Above a refrigerator's door, a flap 697 mm wide hides the controls and lifts 90° for service, turning on an axis 4 mm ahead of the cabinet's front face and 1.5 mm above its top. Two friction hinges with 7 mm knuckles, 8 N m together, are screwed to the flap's top at x = ±267 and ±297 mm, 21 mm ahead of the front face, and a hand raises its lower edge with up to 40 N. A steel strip of 640 × 20 × 4 mm, welded under the flap's top and centred on that line of screws, holds their M4 threads. Its front lies flush with the door, 72 mm ahead of the front face; door fittings reach up to 282.5 mm below the cabinet's top, a hinge bracket just above them reaches 57 mm ahead, and a display with a 49 × 37 mm screen is centred 209 mm below the top under a 100 mm square bezel (2,000 flaps a year).

A wide flap that is lifted by one edge must not bend or twist, so I fold all four sides back and make a shallow box. Its back is open, so against twist the 4 mm strip does most. The flap is 0.8 mm steel DC01, punched, folded and powder coated, and weighs about 1.8 kg, or 2.2 kg with the strip, well within what the hinges hold.

The front is 697 × 280 mm, which leaves 2.5 mm above the door's fittings. The ends fold back 72 mm and rest on the cabinet's front face: they close the box and stop the flap. The top folds back 64 mm and ends 0.5 mm before the hinge knuckles. The bottom fold is only 12 mm deep, because the hinge bracket lies behind it; 3 mm remain between them.

The display opening is 53 × 41 mm, 2 mm larger than the screen all round, and the bezel covers its edge. Four 5 mm holes in the top pass the hinge screws into the strip, which spreads the hinges' torque over the width. The sheet needs that: across one hinge's 48 mm leaf, 4 N m would load it to about 780 MPa, and DC01 yields at 280 MPa at most. Across the strip's 640 mm, 8 N m make about 120 MPa.

The part in build123d (millimetres):

```python
"""Fascia, closed, in its place on the refrigerator: x = 0 is the middle, y = 0 the cabinet's front face
with the flap toward -y, and z = 0 the floor, so that the cabinet's top is at z = TOP."""

from collections import namedtuple
from build123d import *

WIDTH, DEPTH, TOP = 697, 795, 2133
BASE, ROOF = 145, 1855
SHEET, BEND, LAP = 0.6, 1, 20  # skin gauge, inside radius and laps
OPEN_H = 1544
X = WIDTH / 2
MID = (BASE + ROOF) / 2
CEILING = MID + OPEN_H / 2
CLEAR = 5
BAFFLE_T = 0.8
GASKET = 12
DOOR_T = 60
FRONT = -GASKET - DOOR_T
FASCIA_Z = 1853
FASCIA_T = 0.8
SCREEN = (49, 37)
SCREEN_Z = 1924
FLAP_X = 282
KNUCKLE = (-4, TOP + 1.5)
LEAF_HOLE = (15, 17)
LEDGE_T = 2
DECK_H = 12
DECK_T = 1.5
DECK_Y = (100, 750)
DECK = ROOF + DECK_H
COIL_H = 150
TUBE_PITCH = 36
PLENUM = 66
MOUTH = 150
SOCKET = 8
CAPILLARY = 2
TUB_W = 460
PAN_Z = 1936
DISH_T = 0.8
CONDENSER, EVAPORATOR = Vector(0, 120, DECK + COIL_H / 2), Vector(0, 536, PAN_Z + DISH_T + COIL_H / 2)
TUBES = [(c * TUBE_PITCH, r * TUBE_PITCH) for c in (-0.5, 0.5) for r in (-1.5, -0.5, 0.5, 1.5)]
LIQUID, HOT, FEED, VAPOUR = [coil + (SOCKET - MOUTH, *TUBES[k]) for coil in (CONDENSER, EVAPORATOR) for k in (3, 7)]
COMPRESSOR = Vector(-250, 235, DECK + 12)
INTAKE = (-30, 120, 117)
BACK = COMPRESSOR + INTAKE
LAGGING_X = BACK.X - CAPILLARY / 2
STAY_T = 2
BOARD_AT = Vector(246, 170, DECK - DECK_T + 8)
BATTERY = (103, 46, 70)
BATTERY_AT = Vector(225, 32, ROOF)
BRIDGE, BRIDGE_H = (280, 72), 45
BRIDGE_AT = Vector(292, 400, DECK)
SUPPLY_AT, RELAY_AT, THERMOSTAT_AT, EARTH_AT = [BRIDGE_AT + (0, y, BRIDGE_H) for y in (-62, 35, 85, 124)]
SUPPLY, RELAY, THERMOSTAT = (110, 60, 32), (34, 30, 28), (34, 36, 36)
PARTITION_Y = 82.5
TO_FRONT = Rot(90, 0, 0)
TO_BACK = Rot(-90, 0, 0)
DOWN = Rot(180, 0, 0)
SIDES = (-1, 1)
FLAP_HINGES = [Pos(s * FLAP_X, *KNUCKLE) for s in SIDES]
STAYS = [Pos(-193, LIQUID.Y, DECK), Pos(LAGGING_X, 590, DECK) * Rot(0, 0, 90)]
MAINS = {SUPPLY: Pos(SUPPLY_AT) * Rot(0, 0, 90), RELAY: Pos(RELAY_AT), THERMOSTAT: Pos(THERMOSTAT_AT)}
STRAP_Y, STRAP_T, BOX_W, EARS = 640, 1, 132, 9
SCREWS = {
    "baffle": [Pos(x, 620, CEILING - BAFFLE_T) * DOWN for x in (-215, 0, 215)],
    "lock": [Pos(x, -20, ROOF) * DOWN for x in (-298, -255)],
    "ledge": [Pos(x, 10, ROOF + LEDGE_T) for x in (-290, -220, 0)],
    "fascia": [h * Pos(s * LEAF_HOLE[0], -LEAF_HOLE[1], 0.5) for h in FLAP_HINGES for s in SIDES],
    "hinges": [h * Pos(s * LEAF_HOLE[0], LEAF_HOLE[1], 0.5) for h in FLAP_HINGES for s in SIDES],
    "cover front": [Pos(s * (X - LAP), 0, TOP - 12) * TO_FRONT for s in SIDES],
    "cover back": [Pos(0, DEPTH - SHEET, TOP - 12) * TO_BACK],
    "corners": [Pos(s * (X - 12), DEPTH, TOP - 12) * TO_BACK for s in SIDES],
    "laps": [Pos(s * (X - 12), DEPTH, 1990) * TO_BACK for s in SIDES],
    "cover top": [Pos(0, PARTITION_Y + 11, TOP)],
    "partition": [Pos(s * 200, PARTITION_Y - 11, ROOF + SHEET) for s in SIDES],
    "deck": [Pos(s * 270, y, ROOF + DECK_T) for s in SIDES for y in (DECK_Y[0] - EARS, DECK_Y[1] + EARS)],
    "shroud": [Pos(s * 60, CONDENSER.Y + PLENUM + 11, DECK - DECK_T) * DOWN for s in SIDES],
    "stays": [at * Pos(0, 25, STAY_T) for at in STAYS],
    "strap": [Pos(s * (TUB_W / 2 + STRAP_T + EARS), STRAP_Y, DECK + STRAP_T) for s in SIDES],
    "box": [Pos(BOARD_AT.X + s * (BOX_W / 2 + STRAP_T + EARS), BOARD_AT.Y, DECK + STRAP_T) for s in SIDES],
    "battery": [Pos(BATTERY_AT + (s * (BATTERY[0] / 2 + 0.5 + STRAP_T + EARS), 0, STRAP_T)) for s in SIDES],
    "bridge": [Pos(BRIDGE_AT + (0, s * (BRIDGE[0] / 2 + STRAP_T + EARS), STRAP_T)) for s in SIDES],
    "mains": [at * Pos(s * (size[0] / 2 + 7), 0, 2) for size, at in MAINS.items() for s in SIDES],
}
CUT = Mode.SUBTRACT
Flange = namedtuple("Flange", "height foot span radius", defaults=(0, None, None))


def block(x0, x1, y0, y1, z0, z1, mode=Mode.ADD):
    with Locations((x0, y0, z0)):
        Box(x1 - x0, y1 - y0, z1 - z0, align=Align.MIN, mode=mode)


def holes(places, d, reach=12):
    with Locations(*places):
        Cylinder(d / 2, 2 * reach, mode=CUT)


def section(middle, t, r):
    """Cross-section of a folded sheet along its middle line."""
    with BuildSketch() as s:
        with BuildLine():
            FilletPolyline(*middle, radius=r + t / 2)
        trace(line_width=t)
    return s.sketch


def folded(plane, size, t, r=BEND, **flanges):
    """A sheet on a plane, within its outside size (x0, x1, y0, y1), with flanges to the west, east, south or north."""
    ways = {"west": (-1, 0), "east": (1, 0), "south": (0, -1), "north": (0, 1)}
    back = {side: (f.radius or r) + t for side, f in flanges.items()}
    flat = [edge - sum(ways[side]) * back.get(side, 0) for edge, side in zip(size, ways)]
    with BuildPart() as p:
        block(*flat, 0, t)
        for edge, (side, (i, j)) in zip(size, ways.items()):
            if f := flanges.get(side):
                a, b = f.span or (flat[2:] if i else flat[:2])
                tip = f.height if f.height > 0 else f.height + t
                knee = tip - t / 2 if f.height > 0 else tip + t / 2
                leg = [(-t / 2, knee), (f.foot, knee)] if f.foot else [(-t / 2, tip)]
                with BuildSketch(Plane((edge, (a + b) / 2) if i else ((a + b) / 2, edge), (i, j, 0), (j, -i, 0))):
                    add(section([(-back[side] - 1, t / 2), (-t / 2, t / 2), *leg], t, f.radius or r))
                extrude(amount=(b - a) / 2, both=True)
    return plane.location * p.part


end = Flange(FRONT, radius=4)
with BuildPart() as p:
    add(folded(Plane.XZ.offset(-FRONT - FASCIA_T), (-X, X, FASCIA_Z, TOP), FASCIA_T,
               west=end, east=end, north=Flange(FRONT - 2 * KNUCKLE[0]), south=Flange(-12)))
    with Locations((0, FRONT, SCREEN_Z)):
        Box(SCREEN[0] + 4, 4, SCREEN[1] + 4, mode=CUT)
    holes(SCREWS["fascia"], CLEAR)

result = p.part
```
